Inside a welding robot's cast arm, a corrugated conduit of 34.5 mm outside diameter passes the middle of two windows, each 52 x 44 mm with 20 mm corner radii, and has to be held there so that it neither rattles nor chafes as the arm moves. The conduit is already filled with leads and may have its end fittings on, so whatever holds it must go on from the side; grease and welding dust are about. Each arm has two such places, which makes 600 pieces a year.

A soft block that fills the window can hold the conduit without any screws. I cut it from NBR sheet, which stands grease, by water jet: a laser would char an edge 12 mm thick, and burning NBR gives off hydrogen cyanide. The shape is flat, so no mould is needed.

The outline is 54.4 x 46.4 mm, 1.2 mm larger than the window on every side. The bore is 34 mm, half a millimetre under the conduit. A 0.6 mm slit runs from the bore to one long side, so the piece opens and goes round the conduit. Pressed into the window, it is squeezed and the slit closes.

The thinnest rubber, between bore and long side, is (46.4 − 34) / 2 = 6.2 mm, which leaves enough to squeeze. A thickness of 12 mm keeps the piece from tipping in the window.

The part in OpenSCAD (millimetres):

```openscad
// Harness grommet. Slit, so that it goes round the conduit; its window squeezes it shut.

$fn = 96;

CONDUIT = 34.5;
CABLE_GRIP = 0.5;  // the bore is so much smaller than the conduit
HARNESS_Y = -187;
WINDOW = [-26, 26, HARNESS_Y - 22, HARNESS_Y + 22, 20];  // passes the conduit
GROMMET_THICK = 12;
GROMMET_SQUEEZE = 1.2;

module rounded_rectangle(width, height, radius) {
    offset(r = radius)
        square([width - 2 * radius, height - 2 * radius], center = true);
}

linear_extrude(height = GROMMET_THICK)
    difference() {
        rounded_rectangle(
            WINDOW[1] - WINDOW[0] + 2 * GROMMET_SQUEEZE,
            WINDOW[3] - WINDOW[2] + 2 * GROMMET_SQUEEZE,
            WINDOW[4] + GROMMET_SQUEEZE
        );
        circle(d = CONDUIT - CABLE_GRIP);
        translate([-0.3, 0])
            square([0.6, 30]);
    }
```
